A hinged broom rests on passing pallets, and two of these cheeks join it to its pivot, one on each side of a fixed arm that measures 49.6 mm over its bushes; the pivot pin is 12 mm, with a shoulder 60 mm long across both cheeks. From the pivot, the broom's 44 mm wide steel sole has its top 121 mm below and its middle 65 mm downstream, a cross-piece 30 mm long and 9.5 mm thick sits 57 mm downstream with its underside 52 mm up, and a clamp plate stands 160 mm downstream while the broom swings up 46 degrees. The broom weighs about 20 N; the machine uses four cheeks, so 48 are made a year.

At 20 N strength hardly matters; the room across the pivot does. The pin leaves (60 - 49.6) / 2 = 5.2 mm for each cheek with its play. Plate of 4.76 mm leaves 0.4 mm a side, enough to swing freely without wobble.

The outline joins three points: pivot, sole and cross-piece. A 28 mm wide foot ends at the sole's top and gives a weld seam inside its 44 mm width. The upper part reaches about 70 mm above the pivot, so the whole end of the cross-piece lies against the cheek for welding. The farthest corner is 144 mm from the pivot and clears the clamp plate through the whole swing.

Laser cutting in S235 gives this shape at no extra cost. The 12 mm hole is reamed after welding, so both cheeks of a pair line up. The cheek is flat, and one shape serves both sides.

The part in FreeCAD (millimetres):

```python
"""Broom cheek."""

import FreeCAD as App
import Part
from FreeCAD import Vector

T3 = 3.04
T5 = 4.76
PALLET_H = 144
CONVEYOR_TOP = 550
BROOM_PIVOT = (612, 903)
BROOM_T = 20
BRISTLE_H = 65
SOLE_Z = CONVEYOR_TOP + PALLET_H + BRISTLE_H + BROOM_T


def polyline(*points):
    return Part.makePolygon([Vector(x, y, 0) for x, y in points]).Edges


def arc(*points):
    return Part.Arc(*[Vector(x, y, 0) for x, y in points]).toShape()


foot = SOLE_Z + T3 - BROOM_PIVOT[1]
outline = Part.Wire(
    polyline((-78, foot), (-50, foot), (40, -50), (44, 12))
    + [arc((44, 12), (14, 56), (-38, 70))]
    + polyline((-38, 70), (-76, 63), (-76, 14))
    + [arc((-76, 14), (-50, -50), (-78, foot))]
)
cheek = Part.Face(outline).extrude(Vector(0, 0, T5))
cheek = cheek.cut(Part.makeCylinder(12 / 2, T5))

result = cheek
Part.show(result)
```
